Three concentric shafts run through a robot's forearm, each with its own gear at the rear. Design the gear of the middle shaft.

Positions run rearward from the face of the ball bearing in front of it.
- That bearing is a 6008. The gear may press only on its inner ring, about 49 mm outside.
- The shaft is 40.012 mm and ends at 20 mm, with a keyway, open at that end, for a 12 x 6 x 22 mm key, 3.9 deep. The key lies from 0 to 22 mm.
- The inner shaft's bearing, a 6204 (47 mm outside, 14 wide), must sit in this gear from 22 to 36 mm.
- Pinion: module 2, 25 teeth, 20° spur, between 10 and 24 mm, 97 mm away. It gives 14.3 N m continuous and 40 N m peak.
- The gear in front holds the 6008 in a 68 mm recess, open to the rear, and ends at 6 mm; the teeth of the one behind begin at 38 mm.
- It runs in oil at about 1,500 rpm.
- Quantity: 60 a year.

A distance of 97 mm to a 25-tooth pinion of module 2 gives 72 teeth. They are 12 mm wide, from 11 to 23 mm, inside the pinion's 14 mm, so small axial errors do not shorten the contact. The gear in front is 5 mm away.

At peak the teeth carry 40 / 0.025 = 1.6 kN, or 67 MPa nominal before the form factor. The pitch line runs at about 11 m/s. Both favour 16MnCr5, hobbed, case-hardened and then ground on the flanks, in the bore and in the recess.

The gear is also a bearing housing. Behind the teeth, a 62 mm hub has a 46.98 mm recess that grips the inner shaft's bearing, with 7.5 mm of wall round it. In front, the hub narrows to 48 mm, so it touches only the inner ring. But over the keyway this 2 mm long nose would be only 1.6 mm thick, and 0.8 mm at the keyway's corners; it would harden through there and might crack as the gear is shrunk on. So the keyway is cut right through the nose, 12 mm wide over the first 2 mm.

The 39.98 mm bore is shrunk onto the shaft. The key is there for the 115 N m peak: 5,750 N on the 20 x 2.1 mm that the shaft backs is 137 MPa, even if the shrink fit gave nothing.

The model, in CadQuery:

```python
"""J5 wheel, the gear of the middle shaft. It turns about z, which points rearward; the face of the bearing in front, from which the brief counts, is at z = 154."""

import math
import cadquery as cq

N7 = 0.02  # under size: the bore that is shrunk on, and the recess for the next shaft's bearing
BACKLASH = 0.15
MODULE, TEETH = 2, 72
SEAT = 40
KEY_WIDTH, KEY_HEIGHT, KEY_SUNK = 12, 6, 3.9  # DIN 6885, of the low form; sunk: in the shaft
BEARING_OUTSIDE = 47  # 6204, the next shaft's bearing
EDGE = 0.5  # chamfer of the outside corners

# Levels along z
nose_front, nose_back = 154, 156
teeth_front, teeth_back = 165, 177
recess_floor, back = 176, 189

# Radii
nose, front_hub, back_hub = 48 / 2, 56 / 2, 62 / 2
tip = MODULE * (TEETH + 2) / 2
bore = (SEAT - N7) / 2
recess = (BEARING_OUTSIDE - N7) / 2


def polar(r, angle):
    return r * math.cos(math.radians(angle)), r * math.sin(math.radians(angle))


def flank():
    """One flank as (r, half the tooth's angle), from root to tip."""
    r, pressure = MODULE * TEETH / 2, math.radians(20)
    base, root = r * math.cos(pressure), r - 1.25 * MODULE

    def involute(a):
        return math.tan(a) - a

    def half(at):
        return (math.pi * MODULE - BACKLASH) / 4 / r + involute(pressure) - involute(math.acos(base / at))

    return [(at, math.degrees(half(at))) for at in (root + (tip - root) * k / 5 for k in range(6))]


def tooth_gaps(start, end):
    """The gaps between involute teeth of 20 degrees; one tooth stands on x."""
    side, step = flank(), 360 / TEETH
    near = [polar(r, a) for r, a in side]
    far = [polar(r, step - a) for r, a in side]
    gap = (
        cq.Workplane("XY", origin=(0, 0, start - 1))
        .moveTo(*near[0])
        .spline(near[1:], includeCurrent=True)
        .lineTo(*polar(tip + MODULE, step / 2))
        .lineTo(*far[-1])
        .spline(far[-2::-1], includeCurrent=True)
        .close()
        .extrude(end - start + 2)
        .val()
    )
    gaps = [gap.moved(cq.Location((0, 0, 0), (0, 0, 1), step * k)) for k in range(TEETH)]
    return cq.Workplane(obj=cq.Compound.makeCompound(gaps))


# The profile (r, level) with its outside corners chamfered
profile = [
    (bore + EDGE, nose_front),
    (nose - EDGE, nose_front),
    (nose, nose_front + EDGE),
    (nose, nose_back),
    (front_hub - EDGE, nose_back),
    (front_hub, nose_back + EDGE),
    (front_hub, teeth_front),
    (tip - EDGE, teeth_front),
    (tip, teeth_front + EDGE),
    (tip, teeth_back - EDGE),
    (tip - EDGE, teeth_back),
    (back_hub, teeth_back),
    (back_hub, back - EDGE),
    (back_hub - EDGE, back),
    (recess + EDGE, back),
    (recess, back - EDGE),
    (recess, recess_floor),
    (bore + EDGE, recess_floor),
    (bore, recess_floor - EDGE),
    (bore, nose_front + EDGE),
]
wheel = cq.Workplane("XZ").polyline(profile).close().revolve(360, (0, 0, 0), (0, 1, 0))
wheel = wheel.cut(tooth_gaps(teeth_front, teeth_back))

keyway_top = SEAT / 2 + KEY_HEIGHT - KEY_SUNK + 0.3
keyway = cq.Workplane("XY", origin=(0, 0, nose_front - 1)).box(
    keyway_top, KEY_WIDTH, back - nose_front + 2, centered=(False, True, False)
)
# Opens the keyway through the nose, which would keep only 0.8 over its corners
nose_cut = cq.Workplane("XY", origin=(0, 0, nose_front - 1)).box(
    nose + 1, KEY_WIDTH, nose_back - nose_front + 1, centered=(False, True, False)
)

result = wheel.cut(keyway).cut(nose_cut)
```
